- Scoop of a toy digger, hung between the two cheeks of its stick and tilted by a child's finger. It must stay at the angle where it is left.
- Datum: the hinge pin's axis, x along it.
- Pin: 5.3 mm across, fixed in the stick.
- Cheeks: inner faces at x ±10. Round the pin they have a radius of 5.5 mm, and with the pin's ends they reach x 16.1 on one side and -15 on the other.
- Stick above the pin: on the scoop's side (+y) a web joins the cheeks from about 8 mm up, 5.7 to 7.7 mm from the axis. The stick's own pivot is 21 mm up and 2.5 mm to the other side, with a boss 17 mm across that reaches x -16. Web and boss end the scoop's tilt.
- Tilt: at least 180 degrees in all.
- The scoop may be wider than the stick.
- Loads: its own few grams, fingers, and drops from 850 mm.
- Quantity: 100,000 a year.

To tilt past the stick, a scoop wider than the cheeks must hang clear of them. Its back wall is 8.5 mm from the pin's axis, against the cheeks' 5.5 mm, which leaves 3 mm round the pin. From mouth down, the scoop tilts up about 18 degrees until its top, 5.5 mm above the axis, meets the stick's web. The other way its inner lip, 14 mm below the axis, swings under the pin and meets the boss after some 175 degrees. That makes over 190 degrees in all.

A lug 19.6 mm long fills the gap between the cheeks with 0.2 mm a side, and a web 3.2 mm thick ties it to the scoop. The bore is 5.5 mm at its middle and widens to both ends for the cores. At one end a gland, 7.7 mm across, holds a 5 x 1.5 mm O-ring that is squeezed by a fifth on the pin and keeps the angle.

The scoop is 33 mm wide with 1.5 mm walls, and tapers so that its core leaves through the mouth. It is one ABS moulding; two side slides form lug and bore.

The model, in FreeCAD:

```python
"""Bucket. A scoop that opens downward, on a lug between the stick's cheeks; the origin is on its pin."""

from math import radians, tan
import FreeCAD as App
import Part
from FreeCAD import Vector

WALL = 1.5
FINE = 0.7
GAP = 0.2
RING = (5, 1.5)
SQUEEZE, GLAND_WIDTH, HINGE_PIN = 0.2, 4 / 3, 5.3
DIG_HALF = 10
BUCKET_HALF = 16.5
BUCKET = [(6.4, -14), (9.4, 5.5, 1.5), (20, 5.5, 2.5), (21, -14)]
SIDES = (-1, 1)
X = Vector(1, 0, 0)


def lean(height, draft):
    return abs(height) * tan(radians(draft))


def round_top(solid, front, radius):
    """Rounds the front or back edge along the top of the scoop."""
    edges = [
        e for e in solid.Edges
        if abs(e.CenterOfMass.x) < 0.01 and e.CenterOfMass.z > 0 and (e.CenterOfMass.y < 15) == front
    ]
    return solid.makeFillet(radius, edges)


def scoop(inset):
    mouth = BUCKET[0][1]
    corners = [(BUCKET[0][0] - 0.45, mouth - 3), BUCKET[1][:2], BUCKET[2][:2], (BUCKET[3][0] + 0.15, mouth - 3)]
    reach = BUCKET_HALF + 1
    points = [Vector(-reach, y, z) for y, z in corners]
    profile = Part.Face(Part.makePolygon(points + points[:1]))
    if inset:
        profile = profile.makeOffset2D(-inset)
    body = profile.extrude(X * (2 * reach)).Solids[0]
    body = round_top(body, True, max(BUCKET[1][2] - inset, 0.3))
    body = round_top(body, False, max(BUCKET[2][2] - inset, 0.3))

    # the sides lean in by 2 degrees towards the top
    low, high = mouth - inset, 9
    wide = BUCKET_HALF - inset
    narrow = wide - lean(high - low, 2)
    points = [Vector(-wide, 0, low), Vector(wide, 0, low), Vector(narrow, 0, high), Vector(-narrow, 0, high)]
    sides = Part.Face(Part.makePolygon(points + points[:1])).extrude(Vector(0, 30, 0))
    return body.common(sides)


half = DIG_HALF - GAP
lug = Part.makeCylinder((HINGE_PIN + 5) / 2, 2 * half, Vector(-half, 0, 0), X)
web = Part.makeBox(2 * half, 7, 3.2, Vector(-half, 3, -2.6))
bucket = scoop(0).multiFuse([lug, web]).removeSplitter()
bucket = bucket.cut(scoop(WALL))

# a running hole for the hinge pin, whose cores are drawn out at both ends
r = (HINGE_PIN + GAP) / 2
for side in SIDES:
    bucket = bucket.cut(Part.makeCone(r, r + lean(half, FINE), half, Vector(0, 0, 0), X * side))

# the ring's gland
cord = RING[1]
depth = GLAND_WIDTH * cord
bucket = bucket.cut(Part.makeCylinder(HINGE_PIN / 2 + cord * (1 - SQUEEZE), depth, Vector(half - depth, 0, 0), X))

result = bucket.removeSplitter()
Part.show(result)
```
